We need the upper shell of a robot arm's base, 4,000 a year. It carries the turning arm. Datum: base axis, y rearward, bench z = 0.

- Tray rim, z = 51.5: 89 mm round, flats at y = −47.5 (64.5 mm wide) and 45.6. Thread-forming 2 mm screws rise at (±32.2, −21.6), (35, 17), and, through the corner of a computer board, at (−24.5, 36.5) from z = 37.2. At both sides, from y = −17 to 13, a centring lip 86.5 mm across stands 1.5 mm above the rim. Rebates 1.7 mm deep, between the front ports and between the rear vents, take tongues 0.9 mm thick.
- Servo, 45.2 × 24.7 × 29 mm, tail rearward: face z = 80.5, 11 mm centring boss, M2 screws at (±10.25, 8.3) and (±10.25, 29). Its neighbouring lead has 9.6 × 4.2 mm plugs.
- Two bearings, 37 mm outside, 4 mm wide, tops at z = 99.5 and 109.5, with a 6 mm spacer between them.
- Column, 48.5 mm, from z = 109.9; turns ±168°. Its 2.6 mm rib, from radius 18.9 outward, at −x when centred, needs a stop.
- Front: inlet 13.2 × 11 at x = −17 and switch 13.7 × 8.5 at x = 17, both z = 78.4 and for panels up to 2.4 mm thick; I/O socket 50.8 × 5.1, z = 66.3; USB tops, 14.5 mm wide, z = 53.2, x = −19 and −1.

Loads at full stretch: 3.7 N m tilt, 2.94 N m torque.

The arm's tilt decides the neck. Over bearings 10 mm apart, 3.7 N m gives 370 N each, or 370 / (37 × 4) = 2.5 MPa on the seat, which ABS carries. The shell is injection moulded. The seat is bored afterwards to 37.1 mm for bonding, in line with the hole that centres the servo.

A cup under the seat holds the servo's face. Two cheeks fit its flanks and take the 2.94 N m. A gate of 10.4 × 7 mm beside it passes the lead's plugs.

The outside is a dome with a 48.5 mm neck that continues the column. A flat panel stands out in front, 2 mm thick at the rim and, with the draft inside, 2.3 mm where inlet and switch snap in; a slide forms it with its openings. The other outer walls are 2.4 mm, the cup's 1.4 mm, and the seat's and the neck's about 2 mm.

Screw bosses are tied to the wall by ribs, and one long boss reaches down to z = 37.2. The stop lug on the neck is 3 mm high and 2.6 mm thick, and sees 2.94 / 0.020 = 147 N.

The model, in FreeCAD:

```python
"""Base housing."""

import math
import FreeCAD as App
import Part
from FreeCAD import Vector

NECK_Z = 109.5  # height of the J1 seam
RANGE = (-168, 168)
WALL = 2.4
DRAFT_ANGLE = 0.7
DRAFT = math.tan(math.radians(DRAFT_ANGLE))
SEAM_GAP = 0.15
LIP_H, LIP_AT, LIP_PLAY = 1.5, 1.25, 0.15  # the tray's lip inside the housing: height, depth under the skin, play
MARK_W, MARK_L, MARK_DEEP = 1, 4, 0.4  # zero grooves
COLUMN_DEPTH = 48.5
STACK, BEARING_W = 19, 4  # servo face to the shell's mouth
PAIR = 10  # J1 stands in two bearings this far apart, which take the arm's tilting moment off its servo
SEAT_Z, SEAT_PLAY, LEAD_IN = STACK - BEARING_W, 0.1, 0.6  # an outer ring is bonded on its shoulder, so a warm shell can't let go of it
TOWER_D = 11
TOWER_WEB = 1.3
CHEEK_T, CHEEK_H, CHEEK_PLAY = 1.3, 3, 0.03  # two cheeks fit the servo's tail and take its torque
EDGE = 0.3
CUP_WALL = 1.4
CUP_FLOOR = 2
GATE, GATE_DRAFT = (10.4, 7), 0.05  # the bus lead's way past the servo, wide and high enough for its plugs
FORK_T = 1.3
FORK_L = 10
FORK_H = 10.5
FORK_PINCH = 0.2
STOP_PAST = 2
STOP_RIB = 2.6
HORN, SEAT, CUP_LOW, CUP_TOP = 20, 37, 31.8, 34.4  # bearing 6706
MOUTH = STACK + PAIR
STOP_H, STOP_T = 3, 2.6  # J1's lug is short, and so twice as thick
SERVO_L, SERVO_W, SERVO_NOSE, SERVO_FORK = 45.2, 24.7, 10.1, -22
SERVO_HOLES = [(x, y) for y in (-8.3, -29) for x in (-10.25, 10.25)]
CLEAR, PILOT, SINK = 2.3, 1.6, 4.4
SINK_WALL = 1.2
SINK_FLOOR = 1.5
BASE_D = 89
BASE_WALL = 2.4
TRAY_TOP = 51.5
SHOULDER_EDGE_Z, NECK_ROOT_Z, SHOULDER_R, NECK_R = 95.8, 103.8, 11, 3
PANEL_Y, PANEL_W, PANEL_TOP, PANEL_R, PANEL_T, PANEL_EDGE, PANEL_BLEND = -47.5, 64.5, 92, 7, 2, 1.2, 1.5
REAR_Y, REAR_TOP = 45.6, 76  # room for the computer's rear corners
INLET_AT = (-17, 78.4)
INLET_CUT = (13.2, 11)
ROCKER_AT = (17, 78.4)
ROCKER_CUT = (13.7, 8.5)
IO_SLOT = (51.6, 5.4)
LAP_T = 0.9
HOUSING_SCREWS, BASE_BOSS = [(-32.2, -21.6), (32.2, -21.6), (35, 17)], 4.4  # tray to housing
VENT_X = (-24, -18, -12, 12, 18, 24)
VENT_W = 2.4
PI_T = 1.5
PI_REAR = 40
PI_Z = 35.7
PI_TOP = PI_Z + PI_T
PI_HOLES = [(x, PI_REAR - y) for x, y in ((-24.5, 61.5), (24.5, 61.5), (24.5, 3.5), (-24.5, 3.5))]
PORT_PLAY = 0.5
USB_X = (-19, -1)
USB_SIZE = (13.4, 17.3, 16)
USB_LIPS = 14.5
NETWORK_X, NETWORK_SIZE = 17.75, (15.9, 21.3, 13.6)
PITCH = 2.54
POST_L = 25
BOARD_T = 1.6
BOARD_Z = PI_TOP + POST_L
BOARD_TOP = BOARD_Z + BOARD_T
IO_Z = BOARD_TOP + PITCH
LEAD_SLEEVE = 3.3
BASE_JOINT = App.Placement(Vector(0, 0, NECK_Z - MOUTH), App.Rotation(Vector(0, 0, 1), 180)).toMatrix()
FAR = 200


def rounds(places, d, start, end, draft=0):
    """Bosses or holes along z, d across at start; with draft they widen toward end."""
    length = end - start
    if draft:
        return [Part.makeCone(d / 2, d / 2 + draft * length, length, Vector(x, y, start)) for x, y in places]
    return [Part.makeCylinder(d / 2, length, Vector(x, y, start)) for x, y in places]


def blocks(places, size, start, end, draft=0):
    """Ribs or pockets along z, of that size at start; with draft they widen toward end."""
    if not draft:
        return [Part.makeBox(size[0], size[1], abs(end - start), Vector(x - size[0] / 2, y - size[1] / 2, min(start, end)))
                for x, y in places]
    solids = []
    for x, y in places:
        ends = []
        for z, more in ((start, 0), (end, draft * abs(end - start))):
            a, b = size[0] / 2 + more, size[1] / 2 + more
            corners = [Vector(x + i * a, y + j * b, z) for i, j in ((-1, -1), (1, -1), (1, 1), (-1, 1))]
            ends.append(Part.makePolygon(corners + corners[:1]))
        solids.append(Part.makeLoft(ends, True, True))
    return solids


def turned(profile, start=0, arc=360):
    """A profile of (radius, z), revolved about z."""
    points = [Vector(r, 0, z) for r, z in profile]
    section = Part.Face(Part.makePolygon(points + points[:1]))
    section.rotate(Vector(0, 0, 0), Vector(0, 0, 1), start)
    return section.revolve(Vector(0, 0, 0), Vector(0, 0, 1), arc)


def prism(points, half):
    """An outline on a plane, extruded to both sides."""
    section = Part.Face(Part.makePolygon(points + points[:1]))
    section.translate(half * -1)
    return section.extrude(half * 2)


def rounded_face(corners):
    """A face on the XZ plane, from corners of (x, z, radius)."""
    points = [Vector(x, 0, z) for x, z, _ in corners]
    bends = []
    for i, (_, _, radius) in enumerate(corners):
        point = points[i]
        if not radius:
            bends.append((point, None, point))
            continue
        back = (points[i - 1] - point).normalize()
        ahead = (points[(i + 1) % len(points)] - point).normalize()
        half = back.getAngle(ahead) / 2
        reach = radius / math.tan(half)
        middle = point + (back + ahead).normalize() * (radius / math.sin(half) - radius)
        bends.append((point + back * reach, middle, point + ahead * reach))
    edges = []
    for i, (first, middle, last) in enumerate(bends):
        edges.append(Part.LineSegment(bends[i - 1][2], first).toShape())
        if middle is not None:
            edges.append(Part.Arc(first, middle, last).toShape())
    return Part.Face(Part.Wire(edges))


def servo_mount():
    """What a shell keeps round a servo: the cup that holds the bearing, the servo's bosses and cheeks, and the lead's fork."""
    foot, web, flank = SEAT_Z - WALL, MOUTH - BEARING_W - WALL, SERVO_W / 2
    low, top, tube = CUP_LOW / 2 + CUP_WALL - 0.2, CUP_TOP / 2 + CUP_WALL - 0.2, SEAT / 2 + 2
    tail, front = SERVO_NOSE - 0.9 * SERVO_L, -0.2 * SERVO_L  # the cheeks run into the cup
    cheeks = [(side * (flank + CHEEK_PLAY + CHEEK_T / 2), (tail + front) / 2) for side in (-1, 1)]
    ribs = blocks(cheeks, (CHEEK_T, front - tail), -CHEEK_H, web + 1, CHEEK_PLAY / CHEEK_H)
    ribs += blocks([(flank + 0.7 + FORK_L / 2, SERVO_FORK)], (FORK_L, FORK_T), -FORK_H, web + 1, CHEEK_PLAY / CHEEK_H)
    ribs = ribs[0].fuse(ribs[1:])
    jaw = flank + LEAD_SLEEVE - FORK_PINCH
    slot = [(0, -FORK_H), (jaw + 0.6, -FORK_H), (jaw + 0.05, 1 - FORK_H), (jaw, -CHEEK_H), (0, -CHEEK_H)]
    ribs = ribs.cut(prism([Vector(x, SERVO_FORK, z) for x, z in slot], Vector(0, FORK_T, 0)))
    lead_in = [(flank + 0.6, -CHEEK_H - 0.2), (flank - 0.2, 1.2 - CHEEK_H)]
    lead_in += [(-x, z) for x, z in reversed(lead_in)]
    ribs = ribs.cut(prism([Vector(x, 0, z) for x, z in lead_in], Vector(0, SERVO_L, 0)))
    cup = turned([(0, 0), (low, 0), (top, foot), (tube, foot), (tube + DRAFT * PAIR, web),
                  (SEAT, web), (SEAT, MOUTH + 2), (0, MOUTH + 2)])
    bosses = rounds(SERVO_HOLES[2:], SINK + 2 * SINK_WALL, 0, MOUTH, DRAFT)
    return cup.fuse(bosses).fuse(ribs).removeSplitter()


def lead_gate():
    """Through the cup's floor and the foot of its wall."""
    near, far = max(SERVO_W / 2 - 0.5, HORN / 2 + 1.2), CUP_TOP / 2 + CUP_WALL
    return blocks([((near + far) / 2, 0)], (far - near, GATE[0]), GATE[1], -1, GATE_DRAFT)[0]


def cup_profile():
    """The cup's inside as (radius, z), from the floor's thin middle to the bearing's shoulder."""
    horn = HORN / 2 + 0.6
    return [(horn, TOWER_WEB), (horn, CUP_FLOOR), (CUP_LOW / 2, CUP_FLOOR), (CUP_TOP / 2, SEAT_Z)]


def stop_radii():
    """The stop lug's inside and outside."""
    inner = (SEAT + SEAT_PLAY) / 2 + EDGE + 0.05
    return inner, inner + STOP_T


def stop_arc():
    """Where the stop lug starts and how far it runs, in degrees."""
    low, high = RANGE
    free = STOP_PAST + math.degrees(math.asin(STOP_RIB / 2 / stop_radii()[0]))
    return high + free, 360 - (high - low) - 2 * free


def stop_lug():
    inner, outer = stop_radii()
    return turned([(inner, MOUTH - 1), (outer, MOUTH - 1), (outer - 0.1, MOUTH + STOP_H - EDGE), (outer - EDGE, MOUTH + STOP_H),
                   (inner + 0.1, MOUTH + STOP_H)], *stop_arc())


def zero_groove(r, start, end):
    return blocks([(r, 0)], (2 * MARK_DEEP, MARK_W), start, end)[0]


def servo_bore(r):
    """The cup's inside with its bearing seat, the ways for horn and lead, and the servo's screw holes."""
    seat, core = (SEAT + SEAT_PLAY) / 2, MOUTH - BEARING_W
    bore = turned([(0, 0), (TOWER_D / 2, 0), (TOWER_D / 2, TOWER_WEB), *cup_profile(), (seat, SEAT_Z),
                   (seat, MOUTH - LEAD_IN), (seat + EDGE, MOUTH), (seat + EDGE, MOUTH + 1), (0, MOUTH + 1)])
    bore = bore.fuse(lead_gate())
    # a wide barrel is cored round the seat, but not under J1's stop
    start, arc = stop_arc()
    bore = bore.fuse(turned([(seat + 1.9, core), (r - 2.1, core), (r - 2, MOUTH + 1), (seat + 1.8, MOUTH + 1)],
                            start + 1.1 * arc, 360 - 1.2 * arc))
    bore = bore.fuse(rounds(SERVO_HOLES, CLEAR, -1, CUP_FLOOR + 1))
    bore = bore.fuse(rounds(SERVO_HOLES[2:], SINK, SINK_FLOOR, MOUTH, DRAFT))
    return bore.fuse(zero_groove(r, MOUTH - MARK_L, MOUTH + 1)).removeSplitter()


def panel_outline(top, wall):
    """The port panel seen from the front: its sides lean in, its top corners are round."""
    half, low = PANEL_W / 2 - wall, TRAY_TOP - bool(wall)
    lean = DRAFT * (top - low)
    return rounded_face([(-half, low, 0), (half, low, 0),
                         (half - lean, top - wall, PANEL_R - wall), (lean - half, top - wall, PANEL_R - wall)])


def housing_skin(wall=0, panel=0):
    """A dome with a neck, and a flat bay before and behind it; with a wall and a panel, the room inside."""
    r, neck, low, drop = BASE_D / 2 - wall, COLUMN_DEPTH / 2 - wall, TRAY_TOP - bool(wall), 0.7 * wall
    edge, root = (r - DRAFT * (SHOULDER_EDGE_Z - low), SHOULDER_EDGE_Z - drop), (neck + 0.1, NECK_ROOT_Z - drop)
    front = panel_outline(PANEL_TOP, wall).extrude(Vector(0, PANEL_Y + panel, 0))
    rear = panel_outline(REAR_TOP, wall).extrude(Vector(0, REAR_Y - wall, 0))
    skin = front.fuse(rear).removeSplitter()
    behind = [(REAR_Y - wall, low), (REAR_Y - wall - DRAFT * FAR, low + FAR), (FAR, low + FAR), (FAR, low)]
    skin = skin.cut(prism([Vector(0, y, z) for y, z in behind], Vector(FAR, 0, 0)))
    if wall:
        before = [(PANEL_Y + panel, low), (PANEL_Y + panel + DRAFT * FAR, low + FAR), (-FAR, low + FAR), (-FAR, low)]
        skin = skin.cut(prism([Vector(0, y, z) for y, z in before], Vector(FAR, 0, 0)))
    else:
        ends = sorted(skin.Faces, key=lambda face: face.CenterOfMass.y)
        skin = skin.makeFillet(PANEL_EDGE, [e for face in (ends[0], ends[-1]) for e in face.Edges if e.CenterOfMass.z > low + 1])
    dome = rounded_face([(0, low, 0), (r, low, 0), (*edge, SHOULDER_R - wall), (*root, NECK_R + wall),
                         (neck, NECK_Z + bool(wall), 0), (0, NECK_Z + bool(wall), 0)])
    skin = skin.fuse(dome.revolve(Vector(0, 0, 0), Vector(0, 0, 1), 360)).removeSplitter()
    if not wall:
        # where the front bay runs into the dome
        seam = [e for e in skin.Edges if e.CenterOfMass.z > low + 1 and e.CenterOfMass.y < -PANEL_W / 3
                and all(v.Y > -BASE_D / 2 for v in e.Vertexes)]
        skin = skin.makeFillet(PANEL_BLEND, seam)
    return skin


def panel_openings():
    """Inlet, rocker and I/O slot, and the tops of the USB sockets."""
    openings = [(INLET_AT, INLET_CUT), (ROCKER_AT, ROCKER_CUT), ((0, IO_Z), IO_SLOT)]
    usb = (USB_LIPS + PORT_PLAY + 0.4, 2 * (PI_TOP + USB_SIZE[2] + PORT_PLAY / 2 - TRAY_TOP))
    openings += [((x, TRAY_TOP), usb) for x in USB_X]
    return [Part.makeBox(w, PANEL_T + 2, h, Vector(x - w / 2, PANEL_Y - 1, z - h / 2)) for (x, z), (w, h) in openings]


def tie(place, start, end, width):
    """A rib from a boss to the round wall of the base."""
    r, turn = math.hypot(*place), math.degrees(math.atan2(place[1], place[0]))
    reach = BASE_D / 2 - 1.5
    rib = blocks([((r + reach) / 2, 0)], (reach - r, width), start, end, DRAFT)[0]
    return rib.rotated(Vector(0, 0, 0), Vector(0, 0, 1), turn)


def side_lips(inner, outer):
    """Two arcs of the round wall, at which the housing centres on the tray."""
    arcs = turned([(inner, TRAY_TOP - 1), (outer, TRAY_TOP - 1), (outer, TRAY_TOP + LIP_H - 0.3),
                   (outer - 0.2, TRAY_TOP + LIP_H), (inner, TRAY_TOP + LIP_H)])
    return arcs.cut(blocks([(0, -FAR / 2 - 17), (0, FAR / 2 + 13)], (FAR, FAR), 0, FAR))


def laps():
    """Tongues that back the tray's posts between the ports and between the vents."""
    front = (USB_X[0], NETWORK_X - NETWORK_SIZE[0] / 2 - PORT_PLAY, PANEL_Y + PANEL_T + DRAFT - LAP_T / 2)
    rear = (VENT_X[0] - VENT_W, VENT_X[-1] + VENT_W, REAR_Y - BASE_WALL - DRAFT + LAP_T / 2)
    tongues = []
    for left, right, y in (front, rear):
        tongues += blocks([((left + right) / 2, y)], (right - left, LAP_T), TRAY_TOP, TRAY_TOP - LIP_H)
    return tongues


corner = PI_HOLES[3]  # the fourth screw goes through the computer's corner
room = housing_skin(BASE_WALL, PANEL_T)
room = room.cut(servo_mount().transformed(BASE_JOINT))
room = room.cut(rounds(HOUSING_SCREWS, BASE_BOSS, TRAY_TOP, NECK_Z, DRAFT))
for place in HOUSING_SCREWS:
    room = room.cut(tie(place, TRAY_TOP, NECK_Z, 2.4))
room = room.cut(rounds([corner], BASE_BOSS + 0.2, TRAY_TOP - 2, NECK_Z, DRAFT))
web = [(-0.7, TRAY_TOP), (0.7, TRAY_TOP), (1, REAR_TOP), (-1, REAR_TOP)]
room = room.cut(prism([Vector(corner[0] + x, corner[1] + 4.5, z) for x, z in web], Vector(0, 3, 0)))

housing = housing_skin().cut(room)
housing = housing.fuse(laps())
housing = housing.fuse(rounds([corner], BASE_BOSS - 0.3, PI_TOP, TRAY_TOP, DRAFT))
housing = housing.cut(rounds(HOUSING_SCREWS, PILOT + 0.1, TRAY_TOP, TRAY_TOP + 8, -DRAFT))
housing = housing.cut(rounds([corner], PILOT + 0.1, PI_TOP, PI_TOP + 8, -DRAFT))
housing = housing.cut(servo_bore(COLUMN_DEPTH / 2).transformed(BASE_JOINT))
housing = housing.fuse(stop_lug().transformed(BASE_JOINT))
lips = side_lips(BASE_D / 2 - BASE_WALL - 0.2, BASE_D / 2 - LIP_AT + LIP_PLAY)
housing = housing.cut(lips.translated(Vector(0, 0, SEAM_GAP)))
housing = housing.cut(panel_openings())

result = housing.removeSplitter()
Part.show(result)
```
